- Wearing ring on which a 2.3 kg pool cleaner stands and slides. Owners replace it by hand.
- Datum: floor at Z = 0, ring axis vertical.
- The foot's neck ends at Z = 8. It has a bead on its left and right sides, 109.4 mm across, at Z = 9.2 to 9.9, narrows above that to 107.8 mm, and widens again from Z = 11.2.
- A washer of 110.6 mm bore and 130 mm outside rests on top of the part at Z = 12.
- Water, grit and leaves must pass under it from all sides to an inlet of 1680 mm² in the middle, without being throttled.
- Load: 23 N of weight standing dry; under water about 1 N plus up to about 30 N of suction, sliding on concrete, tile or liner.
- Chlorinated or salt water; 20,000 a year, plus spares.

It must stretch over a bead, wear slowly on concrete and spare a liner. Soft polyether TPU does all three, and it can be stripped off a mould core in spite of the lip.

The lip is 108 mm in bore and sits above the 109.4 mm bead, so it stretches at most 1.3 % going on and needs no tool. The ring is 132 mm outside and flat on top, which supports the whole washer.

Eight treads, 6.5 mm wide, run from 45 to 65 mm radius. They reach inward under the neck, so the weight passes straight down through them and not through the lip. They are 8 mm high. At their inner ends the channels between them add up to (2π × 45 - 8 × 6.5) × 8, about 1850 mm², more than the inlet. The full load of about 31 N under water stays below 0.1 MPa on the treads.

CAD program (CadQuery, mm):

```python
"""Sole. Its elastic lip springs over the bead of the foot"""

import cadquery as cq

NECK_R = 54
NECK_Z = 8
BEAD = 0.7
BEAD_Z = 10
SOLE_R, SOLE_Z, TREAD_R, TREAD_W, TREADS = 66, 12, 45, 6.5, 8  # the neck stands on the treads, and the channels between them are as high as it stands

groove = NECK_R + BEAD + 0.05
sole = (
    cq.Workplane("XZ")
    .polyline([(groove, NECK_Z), (SOLE_R - 0.7, NECK_Z), (SOLE_R - 0.1, NECK_Z + 0.6), (SOLE_R, SOLE_Z), (NECK_R + 0.8, SOLE_Z), (NECK_R, SOLE_Z - 0.8), (NECK_R, BEAD_Z + 0.05), (groove, BEAD_Z)])
    .close()
    .revolve(360, (0, 0, 0), (0, 1, 0))
)

# Treads, with wide channels for water, grit and leaves between them
tread = (
    cq.Workplane("YX", origin=((SOLE_R - 1 + TREAD_R) / 2, 0, NECK_Z))
    .placeSketch(cq.Sketch().rect(TREAD_W, SOLE_R - 1 - TREAD_R).vertices().fillet(2.5))
    .extrude(NECK_Z, taper=4)
)
for i in range(TREADS):
    sole = sole.union(tread.rotate((0, 0, 0), (0, 0, 1), (i + 0.5) * 360 / TREADS))

result = sole
```
